This piece roofs the exit of a ball feeder, so that balls from the hopper above can't drop into the queue. Take the rotor's shaft as the axis and the cover's seat on the bowl as height 0. The seat runs from 234° to 306° (exit at 270°) and out to radius 78, with holes for 2.9 mm thread-forming screws on radius 73.5 at 240° and 300°. The bowl's inner radius is 65 and the rotor's hub has radius 18.5. The way below is 44 high and wide, ends 85 out and carries balls of up to 40.6. Some balls ride on the rotor's arms with their middles 12 above the seat; they must pass over the cover in both directions, pushed with up to 11 N. Under it hangs a leaf spring 8 wide, held by a 2.2 mm screw 6.5 long at x = -1, 46 out. The yearly need is 20,000.

Balls and fingers knock this cover from above, so I mould it in tough polycarbonate, 2 mm thick.

The plate spans 205° to 325°, from radius 19.7, clear of the hub, to 64.8 inside the bowl. It runs on over the exit to its mouth. Both end edges are bevelled from 0.6 mm to full thickness over 4 mm. A riding ball, whose middle is then 10 above the top face, meets a low ramp and rolls up, also when the rotor reverses.

The spring's screw needs more depth than the plate has. Below, a 40.6 mm ball leaves only 3.4 mm, so the boss stands on top, to 7.5 above the seat. Two ribs below, 8.2 mm apart, keep the 8 mm leaf from turning. The mould opens straight, without slides.

The model, in build123d:

```python
"""Exit cover. The z axis is the rotor's shaft, and the cover's seat lies at z = ROOF = 86."""

import math
from build123d import *

THIN = 2.0  # thickness of the plate and of the bowl's walls
DRAFT = 1.0
RIB_DRAFT = 0.5
SCREW_CLEAR = 3.2
SMALL_PILOT = 1.8
SMALL_BOSS = 4.6
CHANNEL = 44.4  # clear width of the queue's way; the exit's is 0.4 less
FLOOR = 42
ORBIT = 44  # radius on which the balls go round
BOWL_R = 65
EXIT_TURN, EXIT_END, EXIT_SECTOR = 60, -85, (234, 306)
EXIT_CENTRE = (-ORBIT, -2 * ORBIT * math.sin(math.radians(EXIT_TURN)))
ROOF = FLOOR + 44
COVER_SECTOR, COVER_R, COVER_SCREW_R, COVER_SCREW_ANGLES = (205, 325), 78, 73.5, (240, 300)
HUB_R = 18.5
COVER_RAMP, COVER_LAND = 4, 0.6  # bevel of the cover's two edges
LEAF_AT = (-1, -46)
LEAF_W = 8
CUT = Mode.SUBTRACT


def sin(angle):
    return math.sin(math.radians(angle))


def cos(angle):
    return math.cos(math.radians(angle))


def tan(angle):
    return math.tan(math.radians(angle))


def polar(r, angle, about=(0, 0)):
    return about[0] + r * cos(angle), about[1] + r * sin(angle)


def level(z):
    return Plane.XY.offset(z)


def under(z):
    """The plane at z seen from below: its y is the piece's -y."""
    return Plane((0, 0, z), x_dir=(1, 0, 0), z_dir=(0, 0, -1))


class Post(BasePartObject):
    """A round post or hole along z: d across at z0, and narrower by its draft at z1."""

    def __init__(self, d, z0, z1, draft=RIB_DRAFT, mode=Mode.ADD):
        plane, length = (level if z1 > z0 else under)(z0), abs(z1 - z0)
        solid = Solid.make_cone(d / 2, d / 2 - length * tan(draft), length, plane) if draft else Solid.make_cylinder(d / 2, length, plane)
        super().__init__(solid, mode=mode)


class Blade(BasePartObject):
    """A rib or slot along z: long x wide at z0, and smaller by its draft at z1."""

    def __init__(self, long, wide, z0, z1, draft=RIB_DRAFT, turn=0, mode=Mode.ADD):
        less, length = abs(z1 - z0) * tan(draft), abs(z1 - z0)
        way = 1 if z1 > z0 else -1
        plane = Plane((-long / 2, way * wide / 2, z0), x_dir=(1, 0, 0), z_dir=(0, -way, 0))
        solid = Solid.make_wedge(long, length, wide, less, less, long - less, wide - less, plane)
        super().__init__(solid, rotation=(0, 0, turn), mode=mode)


class Span(BaseSketchObject):
    """A rectangle between two corners."""

    def __init__(self, x0, y0, x1, y1, mode=Mode.ADD):
        x0, x1, y0, y1 = *sorted((x0, x1)), *sorted((y0, y1))
        super().__init__(Face(Wire.make_polygon([(x0, y0), (x1, y0), (x1, y1), (x0, y1)])), mode=mode)


class Fan(BaseSketchObject):
    """The part of a ring from radius r0 to r1 that lies between two angles."""

    def __init__(self, r0, r1, a0, a1, about=(0, 0), mode=Mode.ADD):
        outer, inner = ([polar(r, a, about) for a in (a0, (a0 + a1) / 2, a1)] for r in (r1, r0))
        rim = [Edge.make_line(inner[0], outer[0]), Edge.make_three_point_arc(*outer), Edge.make_line(outer[2], inner[2])]
        super().__init__(Face(Wire(rim + [Edge.make_three_point_arc(*inner[::-1])] if r0 else rim)), mode=mode)


COVER_SCREWS = [polar(COVER_SCREW_R, a) for a in COVER_SCREW_ANGLES]


def exit_plan(more):
    """The ball's way out of the bowl, seen from above."""
    half = CHANNEL / 2 - 0.2 + more
    with BuildSketch() as plan:
        Fan(ORBIT - half, ORBIT + half, 0, EXIT_TURN - 4, EXIT_CENTRE)
        Span(-half, EXIT_END - (0 if more else 2), half, EXIT_CENTRE[1])
    return plan.sketch


way = exit_plan(THIN)
with BuildPart() as cover:
    with BuildSketch(level(ROOF)):
        Fan(HUB_R + 1.2, BOWL_R - 0.2, *COVER_SECTOR)
        Fan(BOWL_R - 5, COVER_R, EXIT_SECTOR[0] + 0.6, EXIT_SECTOR[1] - 0.6)
        add(way)
    extrude(amount=THIN)
    for angle, side in zip(COVER_SECTOR, (1, -1)):  # ramps that lift the riding balls, whichever way the rotor turns
        with BuildSketch(Plane((0, 0, ROOF), x_dir=(*polar(side, angle + 90), 0), z_dir=(*polar(side, angle), 0))):
            Polygon((-COVER_RAMP, 2 * COVER_LAND - THIN), (COVER_RAMP, THIN), (-COVER_RAMP, THIN), align=None)
        extrude(amount=side * BOWL_R, mode=CUT)
    with Locations(LEAF_AT):
        Post(SMALL_BOSS + 0.4, ROOF + 1, ROOF + 7.5, DRAFT)
        Post(SMALL_PILOT, ROOF + 7.5, ROOF, mode=CUT)
        with Locations((-LEAF_W / 2 - 0.8, 0), (LEAF_W / 2 + 0.8, 0)):  # ribs that clock the check spring
            Blade(1.4, 8, ROOF + 1, ROOF - 1)
    with Locations(*COVER_SCREWS):
        Post(SCREW_CLEAR, ROOF, ROOF + THIN, 0, CUT)

result = cover.part
```
